A small roller chain runs in a closed, greased channel between two sprockets 174.5 mm apart. Nobody can reach it to set its tension, so something must take up the slack on each run by itself, whichever way the chain pulls.

Take the channel's wall behind the run as datum, midway between the sprockets. A taut run passes with its plates 1.2 mm off this wall. The loop is 457 mm long, has 0.25 mm of slack when new, and may wear by 2%. The channel is 22 mm wide between its floor and a flat cover. At the datum a groove, 8 mm wide and 3 mm deep, crosses the floor in the direction in which the chain is pushed. The next chain's run begins at the sprocket's axis. Eight go into each machine, so 960 a year.

A bow of spring strip needs no pivot and no screw. The pulling run presses it almost flat against the wall, while the bow on the slack run rises and follows the wear. Since both runs have one, the direction of drive doesn't matter.

I use hard 301 strip, laser cut, rolled to a free radius of 75 mm and polished where the chain slides. At 0.4 mm it fits flat in the 1.2 mm behind a taut run. On a new chain it stands 4 mm high over its length of 150 mm, which stops 12 mm short of each sprocket's axis and leaves the next bow its own room.

The program draws this fitted shape, with a radius of 705 mm. The strip must not be rolled to that: it would never rise past 4 mm, and a worn chain would hang slack. Rolled to 75 mm it stands 34 mm high when free, more than the 27 mm that 2% of wear asks. Pressed flat, it bears 190,000 x 0.4 / (2 x 75) = 507 MPa, about half of what hard 301 yields at.

The strip is 21.5 mm wide, so the 22 mm channel guides it with 0.5 mm of play. A lug, 5 mm wide and 2.5 mm long, rides in the floor's groove. It keeps the chain from dragging the bow along, yet lets it rise and fall. The strip's corners are rounded to 2 mm.

The part in FreeCAD (millimetres):

```python
"""Chain spring. A bow of hard strip between the channel's wall, on z = 0, and each run of a chain. The pulling run presses its bow flat with 30 N, whichever way the crawler drives;
the other bow rises as far as 27 and takes up 2% of wear, so that nothing is ever set. Drawn as it stands on a new chain; it is rolled to a free radius of 75."""

import FreeCAD as App
import Part
from FreeCAD import Vector

EDGE = 0.5
BOW_L = 150
BOW_W = 21.5
BOW_T = 0.4
BOW_RISE = 4
BOW_LUG = (5, 2.5)
BOW_R = (BOW_L ** 2 / 4 + BOW_RISE ** 2) / 2 / BOW_RISE


def bow_outline(length):
    """The spring in plan, with its lug on -y."""
    height = 4 * BOW_RISE
    plate = Part.makeBox(length, BOW_W, height, Vector(-length / 2, -BOW_W / 2, -height / 2))
    lug = Part.makeBox(BOW_LUG[0], 2 * BOW_LUG[1], height,
                       Vector(-BOW_LUG[0] / 2, -BOW_W / 2 - BOW_LUG[1], -height / 2))
    outline = plate.fuse(lug).removeSplitter()
    for radius, x, y in (
        (2, length / 2, BOW_W / 2),
        (2, length / 2, -BOW_W / 2),
        (1, BOW_LUG[0] / 2, -BOW_W / 2 - BOW_LUG[1]),
        (EDGE, BOW_LUG[0] / 2, -BOW_W / 2),
    ):
        corners = [e for e in outline.Edges
                   if abs(abs(e.CenterOfMass.x) - x) < 0.01 and abs(e.CenterOfMass.y - y) < 0.01]
        outline = outline.makeFillet(radius, corners)
    return outline


bow = Part.makeCylinder(BOW_R + BOW_T, 2 * BOW_W).cut(Part.makeCylinder(BOW_R, 2 * BOW_W))
bow.Placement = App.Placement(Vector(0, BOW_W, BOW_RISE - BOW_R), App.Rotation(Vector(1, 0, 0), 90))
bow = bow.common(bow_outline(BOW_L))

result = bow
Part.show(result)
```
